A mower blade, 0.6 mm thick with a 5.4 mm hole, must swing freely on this screw under a disc that turns at 3,200 rpm. The screw goes up into an M4 brass insert, 8.1 mm long and flush with the disc's underside, with 12 mm of free depth; the blade pulls sideways with 20 N and sometimes hits a stone. Owners undo it from below with a hexagon key, wet grass surrounds it, little may hang below the blade, and 60,000 are needed a year.

Tightening must never pinch the blade, so the screw has a shoulder that seats on the brass insert. It is 5.1 mm across in the 5.4 mm hole and 1.1 mm long for a 0.6 mm blade, which leaves 0.5 mm of play.

At 60,000 a year the screw is cold headed from stainless 304 wire in two blows, and the thread is rolled. A 3.1 mm relief, 1.1 mm wide, lets the rolled thread stop short of the shoulder, so the shoulder seats squarely. The M4 thread then runs to 12 mm below the head and fills the remaining 7 mm of the insert. It has a locking patch, which is not drawn: without it, knocks from stones could work the screw loose and throw a blade.

The head is 8.6 mm across, so it covers the blade's hole by 1.6 mm all round. It is only 2.6 mm high and tapers at its edge, to slide over grass. The 2.5 mm hexagon socket is 1.8 mm deep.

The part in OpenSCAD (millimetres):

```openscad
// Blade screw, drawn with its head up and z = 0 at the head's underside; in the mower it is the other way up.

$fn = 96;

CUT_HEIGHTS = [20, 60];
BLADE_HOLE = 5.4;
DISC_Z = 60.9;

BLADE_SCREW_Z = CUT_HEIGHTS[1] - 0.2;
BLADE_SCREW = [4, 12];  // M4 x 12
BLADE_SHOULDER = [BLADE_HOLE - 0.3, DISC_Z - BLADE_SCREW_Z];  // the shoulder seats on the insert, and the blade swings on it
BLADE_SCREW_HEAD = [[4.3, 0], [4.3, 1.2], [3.5, 2.1], [2.2, 2.6], [0, 2.6]];
BLADE_SCREW_SOCKET = [2.5, 1.8];  // a hexagon socket: across flats, depth
BLADE_SCREW_RELIEF = [3.1, 1.1];  // the groove between shoulder and thread

top = BLADE_SCREW_HEAD[len(BLADE_SCREW_HEAD) - 1][1];
flats = BLADE_SCREW_SOCKET[0];
deep = BLADE_SCREW_SOCKET[1];
d = BLADE_SCREW[0];
length = BLADE_SCREW[1];
shoulder = BLADE_SHOULDER[0];
seat = BLADE_SHOULDER[1];
neck = BLADE_SCREW_RELIEF[0];
wide = BLADE_SCREW_RELIEF[1];

module hexagon(flats, z0, z1) {
    translate([0, 0, z0])
        cylinder(h = z1 - z0, r = flats / sqrt(3), $fn = 6);
}

module screw() {
    difference() {
        rotate_extrude()
            polygon([
                [0, -length],
                [d / 2 - 0.3, -length],
                [d / 2, 0.4 - length],
                [d / 2, -seat - wide],
                [neck / 2, -seat - wide],
                [neck / 2, -seat],
                [shoulder / 2, -seat],
                [shoulder / 2, 0],
                each BLADE_SCREW_HEAD
            ]);
        hexagon(flats, top - deep, top + 1);
    }
}

screw();
```
